Please design the rotating housing of an outrunner motor: 480 a year, half of them running upside down in the rain.

Depths count from the propeller's seat face.
- Magnet ring: 149.1 mm outside, from 24 to 53 mm.
- Shaft: 17 mm, with a 22 mm head that lies on the seat face.
- Bearing: the inner ring, 22.8 mm across, ends at 10 mm and must be touched. The standing tower round it, 42 mm across, ends there too and must not be.
- Windings reach up to 20 mm.
- Screw heads on the deck, 76 mm from the axis, reach up to 61 mm.
- Propeller: M6 screws at (±17.5, ±13) and (±48, 0), reaching 9 mm deep.

It passes 40 N m and 540 N at 2,300 rpm. Air enters round the tower and should be driven out through the windings. No more than drops of rain may fall in from above, and no water may stand inside.

All the seats lie about one axis at speed, so the bell is turned from 6061-T6 and then milled inside. It is 153 mm across, with a wall of 1.9 mm round the magnet ring. The rim ends at 58 mm, 3 mm above the screw heads, and the air leaves there.

The roof is closed against rain but for six small drains. Under it six vanes, 3 mm thick and 8 mm high, throw the air outward and down into the windings; they stay 3 mm above these.

Between the ribs, pockets thin the roof to 2.5 mm, and to 1.3 mm at their outer edge, where the outside slopes. The 40 N m shear that edge with only about 1 MPa. One rib is 12 mm wide, because the two outer propeller screws thread into it. All six threads are 9 mm long, 1.5 times the screw's diameter.

A boss 22 mm across touches the inner ring only; round it the roof clears the tower by 1 mm. The bore of 16.98 mm is a press fit on the shaft. Six 3 mm holes drain a bell that hangs upside down, one in each of the roof's pockets, since a pocket without one would hold water up to 6.5 mm deep. They stand evenly round the axis, 56 mm from it, and so leave the bell in balance. In an upright bell the holes let in drops, which can leave at the open rim.

CAD program (CadQuery, mm):

```python
"""Motor bell. The propeller's seat face is at z = 112, and depths count down from it."""

import math
import cadquery as cq

BEARING_BORE = 17
BEARING_W = 10
BEARING_Z = (44, 92)
STATOR_Z = 61
STATOR_H = 25
TOWER_TOP = BEARING_Z[1] + BEARING_W
RING_D = 149.1
RING_Z = (STATOR_Z - 2, STATOR_Z + STATOR_H + 2)
BELL_D, BELL_RIM, BELL_TOP, BELL_ROOF, BELL_BOSS = 153, 54, 112, TOWER_TOP + 1, 22
BELL_OUT = [(BELL_D - 1, BELL_RIM), (BELL_D, BELL_RIM + 0.5), (BELL_D, 105), (126, BELL_TOP)]
VANE_Z, VANE_FROM, VANE_T, VANES, VANE_GAP, FAN_D = 95, 27, 3, 6, 16, 147
BELL_IN = [(RING_D + 1, BELL_RIM), (RING_D + 0.1, BELL_RIM + 1), (RING_D + 0.1, RING_Z[1]), (FAN_D, RING_Z[1]), (FAN_D, VANE_Z), (50, VANE_Z), (50, TOWER_TOP), (BEARING_BORE - 0.02, TOWER_TOP),
           (BEARING_BORE - 0.02, BELL_TOP)]
BELL_POCKET, BELL_RIBS, BELL_SKIN = (VANE_FROM, 65), {0: 12, 60: VANE_T, 120: VANE_T}, 2.5
BELL_DRAINS, BELL_DRAIN_D = [(0, -56), (0, 56), (48.5, 28), (-48.5, 28), (-48.5, -28), (48.5, -28)], 3  # one in each pocket: a hanging bell would hold rain
PIVOT_R = 48
PROP_SCREW = (17.5, 13)


def four(x, y):
    return [(x, y), (-x, y), (-x, -y), (x, -y)]


def sectors(radii, spokes, corner, height):
    """The windows of a ring between spokes {angle: width}; each spoke runs right across."""
    windows = cq.Workplane("XY").circle(radii[1]).circle(radii[0]).extrude(height)
    for angle, width in spokes.items():
        spoke = cq.Workplane("XY").rect(3 * radii[1], width).extrude(height)
        windows = windows.cut(spoke.rotate((0, 0, 0), (0, 0, 1), angle))
    return windows.edges("|Z").fillet(corner)


PROP_SCREWS, PIVOTS = four(*PROP_SCREW), [(-PIVOT_R, 0), (PIVOT_R, 0)]


def bell_pockets():
    return sectors(BELL_POCKET, BELL_RIBS, 7, BELL_TOP - BELL_SKIN)


def bell_fan():
    """The room round the vanes, and round the boss that alone touches the bearing."""
    vanes = (
        cq.Workplane("XY")
        .polarArray(VANE_FROM + FAN_D / 2, 0, 360, VANES)
        .rect(FAN_D, VANE_T)
        .extrude(BELL_ROOF)
    )
    gaps = cq.Workplane("XY").pushPoints(PIVOTS).rect(VANE_GAP, 2 * VANE_T).extrude(BELL_ROOF)
    boss = cq.Workplane("XY").circle(BELL_BOSS / 2).extrude(BELL_ROOF)
    return (
        cq.Workplane("XY")
        .circle(FAN_D / 2)
        .extrude(BELL_ROOF)
        .cut(vanes)
        .edges("|Z")
        .filter(lambda e: math.hypot(e.Center().x, e.Center().y) > FAN_D / 2 - 1)
        .fillet(7)
        .union(gaps)
        .cut(boss)
    )


bell = (
    cq.Workplane("XZ")
    .polyline([(d / 2, z) for d, z in BELL_OUT + BELL_IN[::-1]])
    .close()
    .revolve(360, (0, 0, 0), (0, 1, 0))
    .cut(bell_fan())
    .cut(bell_pockets())
)

top = cq.Workplane("XY", origin=(0, 0, BELL_TOP))
result = (
    bell.copyWorkplane(top)
    .pushPoints(PROP_SCREWS + PIVOTS)
    .hole(6, BELL_TOP - BELL_ROOF)
    .copyWorkplane(top)
    .pushPoints(BELL_DRAINS)
    .hole(BELL_DRAIN_D, BELL_SKIN)
)
```
